- Sits between a coil spring and the floor of the aluminium cup that sets its preload, in a prosthetic knee.
- Datum: the cup's floor. The pocket above it is 14.5 mm wide, with a 6 mm hexagon hole through the middle of the floor.
- Spring: 14 mm outside, 2.2 mm wire, so 9.6 mm inside; never shorter than 50 mm. Its end may stand up to 3 mm above the floor.
- Load 107 to 200 N, once a step. The cup is turned under this load when the spring is set.
- Air must pass between the spring's room and the hexagon hole, because a piston pumps about 3 cm³ each stroke.
- Damp air; 400 a year.

The spring's end would scrape the aluminium floor whenever the cup is turned. A slippery plastic flange between them prevents this, so the guide is acetal, turned and parted off in one chucking.

The flange has the spring's own diameter, 14 mm, and is 1.5 mm thick. Under 200 N the end coil presses on about 82 mm², which is 2.4 MPa.

A stem of 9 mm stands inside the coils with 0.3 mm to spare all round and supports the lower ones from within. It is 14 mm long, far short of the closed spring, and its 0.8 mm chamfer leads it into the coil. A 4 mm hole runs right through, so that the pumped air reaches the hexagon hole below.

The part in CadQuery (millimetres):

```python
"""Spring guide. The spring rests on the flange at z = 0; the cup's floor is at z = -1.5, and the stem points up."""

import cadquery as cq

LEAD_IN = 0.4
SPRING_D = 14
GUIDE_FLANGE, GUIDE_D, GUIDE_LENGTH, VENT_D = 1.5, 9, 14, 4

guide = (
    cq.Workplane("XY")
    .circle(SPRING_D / 2)
    .extrude(-GUIDE_FLANGE)
    .union(cq.Workplane("XY").circle(GUIDE_D / 2).extrude(GUIDE_LENGTH))
    .faces(">Z")
    .edges()
    .chamfer(2 * LEAD_IN)
    .faces(">Z")
    .workplane(origin=(0, 0, GUIDE_LENGTH))
    .hole(VENT_D)
)

result = guide
```
